We need the inlet flange of a fixed fire water monitor, 300 a year. It bolts the whole monitor to the customer's pipework and passes the water.

Take the underside as z = 0. Below it is a flat EN 1092 DN100 PN16 flange with a full-face rubber gasket: 220 mm outside, 100 bore, eight M16 bolts on a 180 circle. Above stands a cast A356 aluminium cone with a 100 bore. A shoulder 119 across rests on your top face, and below it a locating rim, 109.8 in diameter and 3.7 long, reaches down. That joint is permanent and watertight.

Test pressure is 1.6 MPa. The jet's recoil bends the joint with up to 1,225 N m in any direction. It stands outdoors, and fitters handle it with bare hands.

The cone is aluminium and the joint permanent, so I weld it and make the flange of 6061-T6, turned from a sawn ring and drilled in a jig. A socket 110 wide and 4 deep centres the cone's rim, with 0.3 mm left below it.

The worst bolt pulls 4 × 1,225 / (8 × 0.18) = 3.4 kN from bending and 1.6 kN from pressure. That 5 kN acts 30.5 mm outside the cone. On a 47 mm wide strip, 20 mm thick, it gives 5,000 × 30.5 / 3,130 = 49 MPa. Metal softened by the weld yields at about 110.

The face stays flat: on a full-face gasket the bolts cannot dish it. Holes of 18 take the M16 bolts, and 30 mm washers clear the cone by 15 mm. Bore and hole edges are broken by 0.4 for the fitters' hands.

CAD program (build123d, mm):

```python
"""Flange."""

from build123d import *

EDGE = 0.4  # break of the cut edges that a hand meets
FLANGE_D, FLANGE_T, BOLT_CIRCLE, BOLT_HOLE, BOLTS = 220, 20, 180, 18, 8  # EN 1092, DN100 PN16
INLET_D, FLANGE_EDGE = 100, 3  # flat face, type A of that standard: on a full-face gasket the bolts cannot dish it
FOOT_PILOT_D = 110
FOOT_PILOT_L = 4


def half_section(outside, inside=None):
    """What is revolved about z: between two outlines, or from one to the axis."""
    inside = inside or [(0, outside[0][1]), (0, outside[-1][1])]
    with BuildSketch(Plane.XZ) as section:
        Polygon(*[(d / 2, z) for d, z in outside + inside[::-1]], align=None)
    return section.sketch


FLIP = Rot(180, 0, 0)
FLANGE_OUTSIDE = [(FLANGE_D - 2 * FLANGE_EDGE, 0), (FLANGE_D, FLANGE_EDGE), (FLANGE_D, FLANGE_T - 1.5), (FLANGE_D - 3, FLANGE_T)]
FLANGE_INSIDE = [(INLET_D + 2 * EDGE, 0), (INLET_D, EDGE), (INLET_D, FLANGE_T - FOOT_PILOT_L), (FOOT_PILOT_D, FLANGE_T - FOOT_PILOT_L), (FOOT_PILOT_D, FLANGE_T)]

with BuildPart() as flange:
    revolve(half_section(FLANGE_OUTSIDE, FLANGE_INSIDE), Axis.Z)
    with Locations(FLIP, Pos(0, 0, FLANGE_T)), PolarLocations(BOLT_CIRCLE / 2, BOLTS):
        CounterSinkHole(BOLT_HOLE / 2, BOLT_HOLE / 2 + EDGE, counter_sink_angle=90)

result = flange.part
```
